- A trim ring round a black rubber push button on a robot's wrist. It shows where the button ends, to the eye and to a finger, and protects the plastic there from wear.
- It sits in a pale plastic light ring, in a round recess 0.5 mm deep. The recess is 56.3 mm across, and its flat floor runs in to a hole of 48.4.
- The button moves through that hole and is 47.8 across near its top, level with the plastic's face.
- Loads: thumbs and cleaning cloths only.
- The plastic round it must stay lit, so the ring may not spread past the recess.
- Needed: 1,000 a year.

A finger should feel the edge without catching on it. Sheet 0.8 mm thick in a 0.5 recess stands 0.3 proud, which does that.

The inside is 48.4 mm, the same as the hole below, so the button keeps about 0.3 clear all round. The outside is 56, which drops into the recess with 0.15 to spare.

I cut it by laser from 5052: a flat ring needs no tool. Tumbling takes the burr off the edge that thumbs rub on, and anodising keeps the metal bright against the black button.

There is no room for screws and no real load, so it is bonded. The floor gives π × (28² − 24.2²) = 620 mm² for the adhesive.

CAD program (CadQuery, mm):

```python
"""Button bezel."""

import cadquery as cq

BUTTON_R = 24
BEZEL_R = 28
BEZEL_T = 0.8

result = (
    cq.Workplane("XY")
    .circle(BEZEL_R)
    .circle(BUTTON_R + 0.2)
    .extrude(BEZEL_T)
)
```
